In a rescue spreader two ball checks lock the oil in the cylinder. When oil is sent to one side, something must push the other side's ball off its seat. That is your part.

It slides in a 12 mm bore. From the bore's middle, a seat face stands 5.5 mm away on each side. Through each seat runs a 5 mm hole, and a 7 mm ball sits on its far end with its nearest point 14.45 mm from the middle. The seat's end towards you is 8 mm thick; 2.25 mm behind its face, a 2.5 mm cross-hole through both walls joins the 5 mm hole to the bore around it. Load pressure up to 78 MPa holds the ball shut.

At rest both balls must be free to close. When pushed, the part must lift the far ball by at least 1.5 mm and let oil return past it through the same hole, as freely as through a 4 mm drilling. A quarter of the 72 MPa supply should be enough to do it. Either side may be the one under pressure. We build 400 tools a year, with one in each.

Area does the work. The ball is held on its 5 mm hole by 78 MPa x 19.6 mm² = 1,530 N. A 12 mm piston has 113 mm², so about 14 MPa moves it, under the 18 MPa allowed.

The body is 6 mm wide and can travel 2.5 mm before it meets a seat. A nose on each side reaches 14 mm from the middle: 0.45 mm short of the ball at rest, and 2.05 mm into its place at full travel. The noses are 3 mm thick. In the 5 mm hole that leaves 12.6 mm², the same as a 4 mm drilling. At full travel, though, the body lies against the seat. A flat face would cover the hole's mouth and leave the oil only the cross-hole: two openings of 4.9 mm², 9.8 mm² in all, 22% short of the 4 mm drilling. So each end face has two slots 3 mm wide and 0.8 mm deep, one on each side of the nose, running out to the rim. They start 0.1 mm clear of the nose, with 1 mm corners for the cutter. Together they open 3.7 mm² of the hole's mouth, which makes 13.5 mm².

A groove 2.2 mm wide with a 7.1 mm root takes a standard double-acting slipper seal, since pressure comes from both sides. The slots leave 1.1 mm of steel beside the groove. Across their 3 mm width, 72 MPa bends it to about 270 MPa, which the hardened steel bears easily. The body's rims have 0.3 mm chamfers.

The noses strike hardened balls, so the piston is 42CrMo4 at 50 HRC. It is turned in one piece, slotted with a 2 mm cutter, hardened, and ground to 11.96 mm on the body.

CAD program (OpenSCAD, mm):

```openscad
// Pilot piston.

$fn = 96;

PLAY = 0.04;
PILOT_D = 12;
PILOT_W = 6;
PILOT_NOSE = 3;
PILOT_REACH = 14;
PILOT_SEAL_D = 7.1;  // ISO 7425-1
PILOT_SEAL_W = 2.2;
SLOT_W = 3;  // let the oil out between body and seat
SLOT_DEPTH = 0.8;
SLOT_R = 1;
CHAMFER = 0.3;
eps = 0.01;

// A plain diameter along X.
module shaft(d, start, end) {
    translate([start, 0, 0])
        rotate([0, 90, 0])
            cylinder(d = d, h = end - start);
}

module groove(root, start, width, top = 200) {
    difference() {
        shaft(top, start, start + width);
        shaft(root, start - eps, start + width + eps);
    }
}

module land() {
    d = PILOT_D - PLAY;
    hull() {
        shaft(d, -PILOT_W / 2 + CHAMFER, PILOT_W / 2 - CHAMFER);
        shaft(d - 2 * CHAMFER, -PILOT_W / 2, PILOT_W / 2);
    }
}

// A slot starts 0.1 clear of the nose and runs out past the rim
module slot() {
    translate([PILOT_W / 2 - SLOT_DEPTH, PILOT_D / 2, 0])
        rotate([90, 0, 90])
            linear_extrude(SLOT_DEPTH + eps)
                offset(r = SLOT_R)
                    offset(delta = -SLOT_R)
                        square([PILOT_D - PILOT_NOSE - 0.2, SLOT_W], center = true);
}

module slots() {
    for (x = [0, 1], y = [0, 1])
        mirror([x, 0, 0])
            mirror([0, y, 0])
                slot();
}

difference() {
    union() {
        shaft(PILOT_NOSE, -PILOT_REACH, PILOT_REACH);
        land();
    }
    groove(PILOT_SEAL_D, -PILOT_SEAL_W / 2, PILOT_SEAL_W);
    slots();
}
```
